On a glass conveyor, a toothed belt 25 mm wide slides at 0.3 m/s along a strip on top of an aluminium beam, carrying up to 60 N of glass. The beam is 50 mm wide and has a T-slot in its top: mouth 10 mm, lips 4 mm thick, 18 mm wide inside; the belt's teeth must run 29.5 mm above the beam and its back 34.5 mm, with nothing else touching the glass. This first length starts flush with the beam's end and stops at 320 mm, where a separate block follows, and plates flush with the beam's sides are screwed to it with M6 at 50 and 310 mm, 14 mm above the beam. About 120 mm from the beam's end, a felt wet with isopropanol crosses over the strip as it wipes the glass. The beam is anodised, and earthed. Four a year.

Antistatic polyethylene slides well against a belt and needs no lubricant near the glass. The section is that of a catalogue wear strip for this kind of beam, so the work is sawing to 320 mm, drilling and tapping.

Plain HDPE is not safe here: it insulates, the running belt charges it, and a spark can light the isopropanol's vapour, at any temperature above about 12 °C. So the stock is a grade that is antistatic right through, threads included, with a surface resistance below 1 GΩ. The beam's anodising insulates too, so a short lead is fitted with the side plates. It runs from a ring lug under the head of an M6 screw at 50 mm to the beam's earthing screw, where the beam is scraped bare; through it the charge drains to earth.

A foot 16 mm wide sits behind the slot's lips with 0.3 mm of play, and a 9.4 mm neck passes the 10 mm mouth. The strip slides in from the end and cannot lift.

The running face is 29.5 mm above the beam. Lips 3.5 mm high stand either side of a 26 mm channel and keep the belt on course, yet end 1.5 mm below its back, so the glass touches only the belt.

The body is 50 mm wide, flush with the beam for the side plates. M6 threads are 18 mm deep, because plastic threads need length, and are tapped from both sides at both places.

The part in FreeCAD (millimetres):

```python
"""First guide, of antistatic polyethylene. x runs along the beam, whose end is at x = 140; z = 0 is the beam's top."""

import math
import FreeCAD as App
import Part
from FreeCAD import Vector

BOTH = (-1, 1)
PITCH = {6: 1}  # ISO 261
DRILL_POINT = 118


def symmetric(half):
    return half + [(-y, z) for y, z in reversed(half)]


SLOT_10_MOUTH, SLOT_10_LIP, SLOT_10_WIDE = 10, 4, 18
STRAND_W, STRAND_H, STRAND_Z, STRAND_START = 50, 140, 828, 140
BAND_W = 25  # 25 T10, faced with polyamide fabric, on which glass slides at a friction of 0.3
GUIDE_H, GUIDE_LIP, GUIDE_PLAY, GUIDE_FOOT = 29.5, 3.5, 0.3, 5
GUIDE_SCREW = (190, 912)
GUIDE_OUTLINE = symmetric([
    (SLOT_10_WIDE / 2 - 1, -SLOT_10_LIP - GUIDE_FOOT),
    (SLOT_10_WIDE / 2 - 1, -SLOT_10_LIP - GUIDE_PLAY),
    (SLOT_10_MOUTH / 2 - GUIDE_PLAY, -SLOT_10_LIP - GUIDE_PLAY),
    (SLOT_10_MOUTH / 2 - GUIDE_PLAY, 0),
    (STRAND_W / 2, 0),
    (STRAND_W / 2, GUIDE_H + GUIDE_LIP),
    (BAND_W / 2 + 0.5, GUIDE_H + GUIDE_LIP),
    (BAND_W / 2 + 0.5, GUIDE_H),
])
LINK_Y, LINK_GAP, LINK_GUIDE_SCREWS = 490, 60, 80  # the far guide is three lengths, with a slide block between them

start, end = STRAND_START, LINK_Y - LINK_GAP / 2
screw_xs = (GUIDE_SCREW[0], LINK_Y - LINK_GUIDE_SCREWS / 2)
screw_z = GUIDE_SCREW[1] - STRAND_Z - STRAND_H / 2


def tapped(m, at, along, thread):
    """The cutters of a blind tapped hole."""
    pitch = PITCH[m]
    d = round(m - pitch + 0.01, 1)
    depth = thread + 3 * pitch
    return [
        Part.makeCylinder(d / 2, depth, at, along),
        Part.makeCylinder(m / 2, thread, at, along),
        Part.makeCone(d / 2, 0, d / 2 / math.tan(math.radians(DRILL_POINT / 2)), at + along * depth, along),
    ]


points = [Vector(start, y, z) for y, z in GUIDE_OUTLINE]
guide = Part.Face(Part.makePolygon(points + points[:1])).extrude(Vector(end - start, 0, 0))

for s in BOTH:
    for x in screw_xs:
        for cutter in tapped(6, Vector(x, s * STRAND_W / 2, screw_z), Vector(0, -s, 0), 18):
            guide = guide.cut(cutter)

result = guide.removeSplitter()
Part.show(result)
```
